- Top half of a toy's two-thumb handset, at most 160 wide. Datum: middle of the case; y away from the player, z up, in mm.
- Lower shell: meets it at z 25, lower along grips and front pods. Its screws come up at (±56, -29, 18) and (±41.7, 17, 22).
- Two rockers, 13.2 x 22, at (±42, -6), one turned by 90°. They tilt 6° on 2.4 pins, 18.8 over the ends, at z 35.4, go in from below, and stand on the circuit board with feet that reach 6.8 below the pins' axis.
- Circuit board: top at z 28.6, screws at (±20.5, 3.6). Lamp, 3 across, at (0, -1.2); switch knob, 3 x 3, sliding 3 along y, at (0, -14.6).
- Trim: caps with 21 plugs at (±20.5, -27.6), seat z 37; name plate pegs 2.2 at (±7, 8.5); grip pegs 2.35 at (±50, -34) and (±59, -44); rear key plugs 14 x 4.5 at (±41.7, 26, 28.8); aerial foot 7.0, rear centre, z 25, rising 5°.
- 850 drop, 130 g handset. 100,000 a year.

One ABS moulding can be the face, the upper grips and the carrier for all controls, provided everything draws along z. The wall is 1.5 mm. The seam drops along the grips and across the pods, so both halves of the case leave their moulds freely.

Round discs of 22 mm radius carry the rockers at z 38.5, a little above the middle, so thumbs find them blind. The windows leave 0.5 mm round each rocker. Under them, saddles open downward: the pins drop in during assembly, and the board, under the rockers' feet, keeps them there. Small cheeks at the pins' ends stop sideways play.

Two bosses end at z 28.6 and carry the board. Four more meet the lower shell's screws. Those in the grips end at the grip's own curved skin, so nothing shows outside.

A shallow dish round the switch lets a fingertip reach the knob. All trim sits in plain holes and recesses, which need no slides. Drop strength is to be tested.

The part in build123d (millimetres):

```python
"""Upper shell."""

import math
from bisect import bisect
from functools import cache
from itertools import accumulate, combinations
from build123d import *

WALL = 1.5
DRAFT = 1.0
FINE_DRAFT = 0.6
PILOT_D = 1.85
BOSS_D = 4.8
PEG_D = 2.2
PEG_PLAY = 0.15
KNOB = 3
SWITCH_TRAVEL = 3
CASE, SEAM_Z, FACE_Z, BACK_Z = WALL, 25, 36.3, 5.5
SEAM_KNEE, SEAM_FALL, RIDGE_X, RIDGE_FALL, RIDGE_END = -8, 0.5, 7, 0.4, 35.75  # the seam falls along the grips and across the pods
BRIDGE_FRONT, BRIDGE_REAR, BRIDGE_X, BRIDGE_R = -31.7, 17.3, 38, 140
DISC_AT, DISC_R, DISC_Z, CROSS = (42, -6), 22, 38.5, (17.8, 5.6, 9.4)  # cross: reach, half width at the ends, waist
POD_AT = (20.5, -27.6)
POD_R = 15
POD_TOP = 37
CAP_HOLE_R = 10.6
SHOULDER_X, SHOULDER_W, SHOULDER_Y, SHOULDER_Z = 41.7, 21.6, 26, (2.55, 34.3)
KEY_Z = (25.1, 32.4)
KEY_PLUG_W = 14
HUMP_W, HUMP_Y, HUMP_Z = 21, 22.6, (19, 31)
GRIP = [(0, 38, 58, 10, 30), (9, 36, 64.6, 7.5, 32.5), (19, 35.5, 66.8, 4.5, 33), (28, 36.2, 68.5, 1, 30.6), (37, 38.2, 70.2, -3.4, 24.2), (46, 41.4, 71.4, -6.2, 15.2)]
GRIP_TIP, GRIP_SPLAY, GRIP_DROOP, GRIP_FULL = 14, 2, 0.25, (3.0, 2.4)
INLAY_PEGS = [(50, -34), (59, -44)]
PLATE = [(9.3, 2), (14, 6.4), (22.2, 10.6), (20, 13)]
PLATE_REAR = 14.5
PLATE_SINK = 0.3
PLATE_PEGS = [(-7, 8.5), (7, 8.5)]
ROCKER = [(3.3, 11), (6.6, 4), (6.6, -4), (3.3, -11), (-3.3, -11), (-6.6, -4), (-6.6, 4), (-3.3, 11)]
ROCKER_Z = 35.4
ROCKER_PIN_D = 2.4
ROCKER_PIN_X = 9.4
ROCKER_GAP = 0.5
LAMP_Y = -1.2
SLIDE_Y = -14.6
SLIDE_DISH = (9, 18.6, 1.0)
TRANSMITTER_Z = 27.4
TRANSMITTER_T = 1.2
TRANSMITTER_SCREWS = [(-20.5, 3.6), (20.5, 3.6)]
HANDSET_SCREWS = [(56, -29, 18), (SHOULDER_X, 17, 22)]  # x, y, height of the joint; two more go into the caps
AERIAL_TILT = 5
MOUNT_D = 7


def slope(degrees):
    return math.tan(math.radians(degrees))


def post(x, y, d, z0, z1, draft=DRAFT):
    """A round boss, peg or hole, d across at z0, that narrows toward z1."""
    base, high = Plane((x, y, z0), x_dir=(1, 0, 0), z_dir=(0, 0, z1 - z0)), abs(z1 - z0)
    return Solid.make_cone(d / 2, d / 2 - high * slope(draft), high, base) if draft else Solid.make_cylinder(d / 2, high, base)


def rod(start, way, d, length, draft=0):
    """The same along any direction."""
    return Plane(start, z_dir=way).location * post(0, 0, d, 0, length, draft)


def convex(faces):
    """The solid that lies behind all of these faces, each an outward normal and a point."""
    planes = [(Vector(n).normalized(), Vector(n).normalized().dot(Vector(p))) for n, p in faces]
    corners = []
    for (a, i), (b, j), (c, k) in combinations(planes, 3):
        if abs(det := a.dot(b.cross(c))) > 1e-7:
            p = (b.cross(c) * i + c.cross(a) * j + a.cross(b) * k) / det
            if all(n.dot(p) < d + 1e-7 for n, d in planes) and all((p - q).length > 1e-5 for q in corners):
                corners.append(p)
    sides = []
    for n, d in planes:
        if len(ring := [p for p in corners if abs(n.dot(p) - d) < 1e-6]) > 2:
            middle = sum(ring, Vector()) / len(ring)
            u = (ring[0] - middle).normalized()
            sides.append(Face(Wire.make_polygon(sorted(ring, key=lambda p: math.atan2((p - middle).dot(n.cross(u)), (p - middle).dot(u))))))
    return Solid(Shell(sides))


def inset(faces, wall):
    return [(n, Vector(p) - Vector(n).normalized() * wall) for n, p in faces]


def prism(outline, z0, z1, draft=DRAFT, less=0):
    """A convex outline (anticlockwise) at z0, less an offset, that narrows toward z1."""
    way = 1 if z1 > z0 else -1
    sides = [((b[1] - a[1], a[0] - b[0], way * slope(draft) * math.dist(a, b)), (*a, z0)) for a, b in zip(outline, outline[1:] + outline[:1])]
    return convex([*inset(sides, less), ((0, 0, -way), (0, 0, z0)), ((0, 0, way), (0, 0, z1))])


def pad(x0, x1, y0, y1, z0, z1, draft=DRAFT):
    """A rib, pad or pocket, of these sizes at z0, that narrows toward z1."""
    (x0, x1), (y0, y1) = sorted((x0, x1)), sorted((y0, y1))
    return prism([(x0, y0), (x1, y0), (x1, y1), (x0, y1)], z0, z1, draft)


def plate(x, y, wide, long, z0, z1, draft=DRAFT):
    return pad(x - wide / 2, x + wide / 2, y - long / 2, y + long / 2, z0, z1, draft)


def other_side(shape):
    return shape.mirror(Plane.YZ)


def both(*shapes):
    """These, and their mirror images on the other side."""
    return [*shapes, *map(other_side, shapes)]


def united(shapes):
    first, *rest = shapes
    return first.fuse(*rest).clean() if rest else first


def turned(profile, rounds=(), arc=360):
    """A (radius, height) profile turned about z; rounds: (corner's number, radius)."""
    with BuildPart() as body:
        with BuildSketch(Plane.XZ) as section:
            Polygon(*profile, align=None)
            for k, r in rounds:
                fillet(section.vertices().sort_by_distance((*profile[k], 0))[0], r)
        revolve(axis=Axis.Z, revolution_arc=arc)
    return body.part


def across(profile, x0, x1):
    """A (y, z) profile drawn along x."""
    return Solid.extrude(Face(Wire.make_polygon([(x0, *p) for p in profile])), (x1 - x0, 0, 0))


def screw_boss(x, y, joint, root):
    """A boss that ends at joint."""
    return post(x, y, BOSS_D + 2 * abs(root - joint) * slope(FINE_DRAFT), root, joint, FINE_DRAFT)


def pilot(x, y, mouth, end):
    return post(x, y, PILOT_D, mouth, end, FINE_DRAFT)


def seam(y):
    """Height of the seam along the grips."""
    return min(SEAM_Z, SEAM_Z + SEAM_FALL * (y - SEAM_KNEE))


@cache
def under_seam(reach=130):
    """All that lies under the seam: level at the rear, falling along the grips, and like a roof across the pods."""
    grips = across([(-reach, -60), (reach, -60), (reach, SEAM_Z), (SEAM_KNEE, SEAM_Z), (-reach, seam(-reach))], -reach, reach)
    eave = SEAM_Z - RIDGE_FALL * (RIDGE_END - RIDGE_X)
    roof = Face(Wire.make_polygon([(x, -reach, z) for x, z in ((-RIDGE_END, -60), (RIDGE_END, -60), (RIDGE_END, eave), (RIDGE_X, SEAM_Z), (-RIDGE_X, SEAM_Z), (-RIDGE_END, eave))]))
    return united([grips, Solid.extrude(roof, (0, reach, 0))])


def grip_section(d, x0, x1, high, full, base):
    """Half an outline across the grip, from x0 to x1 on its base, leaning in from there for draft."""
    x, half = (x0 + x1) / 2, (x1 - x0) / 2
    lean, turns = min(0.045 * abs(high), 0.6 * half), [k * math.pi / 200 for k in range(201)]
    rise = [abs(math.sin(t)) ** (2 / full) if 0 < k < 200 else 0 for k, t in enumerate(turns)]
    fine = [Vector(x + (half - lean * r) * math.copysign(abs(math.cos(t)) ** (2 / full), math.cos(t)), -d, base + high * r) for t, r in zip(turns, rise)]
    run = [0, *accumulate((b - a).length for a, b in zip(fine, fine[1:]))]
    spots = [(bisect(run, s := run[-1] * k / 10) - 1, s) for k in range(1, 10)]
    points = [fine[0], *(fine[i] + (fine[i + 1] - fine[i]) * ((s - run[i]) / (run[i + 1] - run[i])) for i, s in spots), fine[-1]]
    ways = [Vector(-lean, 0, way * high).normalized() * (run[-1] / 10) for way in (1, -1)]
    return Wire([Edge.make_spline(points, ways, parameters=list(range(11)), scale=False), Edge.make_line(fine[-1], fine[0])])


def even(rows, count=20):
    """Rows at even steps, on curves that pass through the given ones and never overshoot them."""
    steps = [math.hypot(b[0] - a[0], max(abs(v - u) for u, v in zip(a[1:], b[1:]))) for a, b in zip(rows, rows[1:])]
    rates = [[(v - u) / h for u, v in zip(a, b)] for a, b, h in zip(rows, rows[1:], steps)]
    slopes = [rates[0], *([2 * p * q / (p + q) if p * q > 0 else 0 for p, q in zip(a, b)] for a, b in zip(rates, rates[1:])), rates[-1]]
    out = []
    for i in range(count):
        s, k = i * sum(steps) / (count - 1), 0
        while k < len(steps) - 1 and s > steps[k]:
            s, k = s - steps[k], k + 1
        t, h = s / steps[k], steps[k]
        out.append([(1 + 2 * t) * (1 - t) ** 2 * a + t * (1 - t) ** 2 * h * p + t * t * (3 - 2 * t) * b + t * t * (t - 1) * h * q for a, b, p, q in zip(rows[k], rows[k + 1], slopes[k], slopes[k + 1])])
    return out


@cache
def grip(side, wall=0):
    """The right grip's upper or lower half, lofted through its rows; it reaches past the seam."""
    past, rows = 0.6 + (wall > 0) * 0.6 - (wall < -0.5) * 0.3, []
    level = lambda d: SEAM_Z + SEAM_FALL * (-d - SEAM_KNEE)
    for k, (d, x0, x1, *heights) in enumerate(GRIP):
        a, b = GRIP[max(k - 1, 0)], GRIP[min(k + 1, len(GRIP) - 1)]
        steep = lambda i: math.hypot(1, (b[i] - a[i]) / (b[0] - a[0]))
        top = heights[side > 0] - side * wall * steep(3 + (side > 0))
        rows.append((d + wall * (k == 0), x0 + wall * steep(1), x1 - wall * steep(2), top - level(d) + side * past))
    d, x0, x1, high = rows[-1]
    for f in (0.97, 0.9, 0.8, 0.68, 0.55, 0.42, 0.28, 0.15):
        t = math.sqrt(1 - f * f)
        x = (x0 + x1) / 2 + GRIP_SPLAY * t
        rows.append((d + (GRIP_TIP - wall) * t, x - (x1 - x0) / 2 * f, x + (x1 - x0) / 2 * f, (high - side * past) * f * (1 - GRIP_DROOP * t * (side > 0)) + side * past))
    return Solid.make_loft([grip_section(d, x0, x1, high, GRIP_FULL[side < 0], level(d) - side * past) for d, x0, x1, high in even(rows)])


def drum(at, r, level, start, end, edge, wall):
    """A drafted drum of radius r at level, from start to a rounded end."""
    side, lean = math.copysign(1, end - start), slope(DRAFT)
    start, end = start - side * bool(wall), end - side * wall
    profile = [(0, start), (r - wall + abs(start - level) * lean, start), (r - wall - abs(end - level) * lean, end), (0, end)]
    return Pos(*at) * Rot(0, 0, 160) * turned(profile, [(2, max(edge - wall, 0.4))])


def rounded_block(outline, start, end, edge, wall, corner=0):
    """A drafted block on a sketch, of that size at the seam, with a rounded end."""
    side = math.copysign(1, end - start)
    start, end = start - side * bool(wall), end - side * wall
    with BuildPart() as block:
        with BuildSketch(Plane.XY.offset(start)) as base:
            add(outline(wall - abs(start - SEAM_Z) * slope(DRAFT)))
            if corner:
                fillet(base.vertices(), max(corner - wall, 1.2))
        extrude(amount=end - start, taper=DRAFT)
        fillet(block.faces().sort_by(Axis.Z)[-1 if side > 0 else 0].edges(), max(edge - wall, 0.4))
    return block.part


def bridge(start, end, edge, wall):
    """The middle of the case: a straight front, an arched rear, and ends that lie hidden in discs and pods."""
    side, lean = math.copysign(1, end - start), slope(DRAFT)
    z0, z1, front = start - side * bool(wall), end - side * wall, BRIDGE_FRONT + wall
    with BuildPart() as block:
        with BuildSketch(Plane.YZ) as section:
            Polygon((front - abs(z0 - SEAM_Z) * lean, z0), (BRIDGE_REAR + 2, z0), (BRIDGE_REAR + 2, z1), (front + abs(z1 - SEAM_Z) * lean, z1), align=None)
            fillet(section.vertices().sort_by_distance((front, z1, 0))[0], max(edge - wall, 0.4))
        extrude(amount=BRIDGE_X, both=True)
        add(drum((0, BRIDGE_REAR - BRIDGE_R), BRIDGE_R, SEAM_Z, start, end, edge, wall), mode=Mode.INTERSECT)
        add(both(prism([(POD_AT[0], BRIDGE_FRONT - 2), (BRIDGE_X + 2, BRIDGE_FRONT - 2), (BRIDGE_X + 2, -10)], 0, DISC_Z, 0)), mode=Mode.SUBTRACT)
    return block.part


def oblong(x, y0, y1, wide):
    return lambda less: Face(Wire.make_polygon([(x - wide / 2 + less, y0 + less), (x + wide / 2 - less, y0 + less), (x + wide / 2 - less, y1 - less), (x - wide / 2 + less, y1 - less)]))


@cache
def case_skin(side, wall=0):
    """One shell's outside as a solid that reaches past the seam, or with wall the room in it."""
    up = side > 0
    start = 9 if up else SEAM_Z + 2
    middle = [bridge(start + 1, FACE_Z if up else BACK_Z, 3 if up else 1.6, wall),
              rounded_block(oblong(0, 9, HUMP_Y, HUMP_W), SEAM_Z - 2.5 * side, HUMP_Z[up], 2, wall, 3)]
    right = [drum(DISC_AT, DISC_R, SEAM_Z - 4 * (not up), start, DISC_Z if up else BACK_Z + 1, 1.6 if up else 7, wall),
             drum(POD_AT, POD_R, 20, start + 0.5, POD_TOP if up else BACK_Z, 1.2 if up else 1.6, wall),
             rounded_block(oblong(SHOULDER_X, 2, SHOULDER_Y, SHOULDER_W), SEAM_Z - 3 * side, SHOULDER_Z[up], 2 if up else 2.6, wall, 3)]
    grips = grip(side, wall)
    return united([united(middle + both(*right)), *both(grips)])


def rocker_places():
    """Forward and back under the left thumb, turning under the right."""
    return [Pos(-DISC_AT[0], DISC_AT[1]), Pos(*DISC_AT) * Rot(0, 0, 90)]


def plate_outline(grown=0):
    with BuildSketch() as plan:
        with BuildLine():
            left = [(-x, y) for x, y in PLATE]
            Polyline(*left[::-1], *PLATE)
            ThreePointArc(PLATE[-1], (0, PLATE_REAR), left[-1])
        make_face()
        fillet(plan.vertices(), 1)
        if grown:
            offset(amount=grown)
    return plan.sketch


def cross_field():
    """The sunk cross round a rocker."""
    reach, end, waist = CROSS
    with BuildSketch(Plane.XY.offset(DISC_Z - 0.3)) as plan:
        with BuildLine():
            for k in range(4):
                p = [Vector(v).rotate(Axis.Z, 90 * k) for v in ((reach, -end), (reach, end), (waist, waist), (end, reach))]
                Line(*p[:2])
                ThreePointArc(*p[1:])
        make_face()
    return Solid.extrude(plan.sketch.face(), (0, 0, 0.6))


def mount_place():
    """The aerial's axis, from the face of the hump."""
    return Pos(0, HUMP_Y, SEAM_Z) * Rot(AERIAL_TILT - 90, 0, 0)


def mount_hole():
    return mount_place() * post(0, 0, MOUNT_D + 0.2, -3, 0.9, 0)


def key_notches():
    return both(plate(SHOULDER_X, SHOULDER_Y - 0.9, KEY_PLUG_W + 1, 2.5, SEAM_Z - 0.5, KEY_Z[1] - 1.3, 3))


def slide_dish(grown=0):
    wide, long, deep = SLIDE_DISH
    with BuildPart() as dish:
        with BuildSketch(Plane.XY.offset(FACE_Z + 0.2 - 1.2 * bool(grown))):
            with Locations((0, SLIDE_Y)):
                SlotOverall(long + 2 * grown, wide + 2 * grown, rotation=90)
        extrude(amount=-(deep + 0.2 + grown - 1.2 * bool(grown)), taper=30)
    return dish.part


@cache
def face_sinkings():
    """Recesses in the upper shell's face."""
    pods = both(post(*POD_AT, 2 * POD_R + 0.6, POD_TOP, DISC_Z + 1, 0))
    fields = [(Pos(s * DISC_AT[0], DISC_AT[1]) * cross_field()) for s in (-1, 1)]
    lines = both(plate(7.2, -10, 0.7, 20, FACE_Z + 0.1, FACE_Z - 0.3, 0), prism([(10.5, -9.6), (18.5, -11.4), (18.5, -5.6), (10.5, -7.4)], FACE_Z + 0.1, FACE_Z - 0.3, 0))
    return [*pods, *fields, *lines, slide_dish(), Solid.extrude(Pos(0, 0, FACE_Z - PLATE_SINK) * plate_outline(0.12).face(), (0, 0, PLATE_SINK + 0.1))]


@cache
def face_windows():
    """Holes through the upper shell's face."""
    rockers = [p * prism(ROCKER[::-1], DISC_Z - CASE - 0.1, DISC_Z, 0, -ROCKER_GAP) for p in rocker_places()]
    pegs = [post(x, y, PEG_D + PEG_PLAY, FACE_Z - CASE - 0.1, FACE_Z, 0) for x, y in PLATE_PEGS]
    return [*rockers, *pegs, *both(post(*POD_AT, 2 * CAP_HOLE_R, POD_TOP - CASE - 0.1, POD_TOP, 0)), post(0, LAMP_Y, 3.2, FACE_Z - CASE - 0.1, FACE_Z, 0),
            plate(0, SLIDE_Y, KNOB + 0.5, KNOB + SWITCH_TRAVEL + 0.8, FACE_Z - 3, FACE_Z, 0)]


def inlay_holes():
    return both(*[post(x, y, PEG_D + 0.4, seam(y) + 3, DISC_Z, 0) for x, y in INLAY_PEGS])


def shell_screws():
    return [(s * x, y, joint) for x, y, joint in HANDSET_SCREWS for s in (-1, 1)]


def grip_top(x, y, side, wall=0):
    """Height of a grip's face over (x, y)."""
    hits = [p.Z for p, _ in grip(side, wall).find_intersection_points(Axis((abs(x), y, 0), (0, 0, 1)))]
    return max(hits) if side > 0 else min(hits)


@cache
def upper_inside():
    """Bosses and saddles under the face."""
    under, solids = DISC_Z - CASE, [slide_dish(1.3)]
    for x, y, joint in shell_screws():
        root = grip_top(x, y, 1, 0) - 1.2 if y < 0 else SHOULDER_Z[1] - 1
        solids.append((screw_boss(x, y, joint, DISC_Z) & both(grip(1, CASE / 2))[x < 0] if y < 0 else screw_boss(x, y, joint, root)).cut(pilot(x, y, joint, root - 1.2)))
    solids += [screw_boss(x, y, TRANSMITTER_Z + TRANSMITTER_T, FACE_Z - 1).cut(pilot(x, y, TRANSMITTER_Z, FACE_Z - CASE)) for x, y in TRANSMITTER_SCREWS]
    gap, x0 = ROCKER_PIN_D + 0.15, ROCKER[1][0] + ROCKER_GAP + 0.3
    slot = united([rod((-12, 0, ROCKER_Z), (1, 0, 0), gap, 24), plate(0, 0, 24, gap, ROCKER_Z, ROCKER_Z - 3, 0)])
    saddles = [pad(s * x0, s * (ROCKER_PIN_X - 0.1), -2.6, 2.6, under + 0.4, ROCKER_Z - 1.2, 0).cut(slot) for s in (-1, 1)]
    cheeks = [pad(s * (ROCKER_PIN_X - 0.1), s * (ROCKER_PIN_X + 1.2), -2.6, 2.6, under + 0.4, ROCKER_Z - 1.2, 0).cut(pad(-ROCKER_PIN_X - 0.15, ROCKER_PIN_X + 0.15, -gap / 2, gap / 2, ROCKER_Z + gap / 2, 30, 0)) for s in (-1, 1)]
    return solids + [p * united(pair) for p in rocker_places() for pair in zip(saddles, cheeks)]


@cache
def make_upper_shell():
    with BuildPart() as shell:
        add(case_skin(1))
        add(case_skin(1, CASE), mode=Mode.SUBTRACT)
        add(under_seam(), mode=Mode.SUBTRACT)
        add(both(turned([(CAP_HOLE_R, POD_TOP - CASE), (POD_R - 1.2, POD_TOP - CASE), (POD_R - 1.2, POD_TOP), (CAP_HOLE_R, POD_TOP)]).moved(Pos(*POD_AT))))
        add(both(post(*POD_AT, 2 * (POD_R + 1.8), POD_TOP - CASE, POD_TOP + 0.5, 0) & post(*DISC_AT, 2 * DISC_R - CASE - 0.6, POD_TOP - CASE, DISC_Z, 0)))
        add(upper_inside())
        add(face_sinkings(), mode=Mode.SUBTRACT)
        add([*face_windows(), *inlay_holes(), *key_notches(), mount_hole()], mode=Mode.SUBTRACT)
    return shell.part


result = make_upper_shell()
```
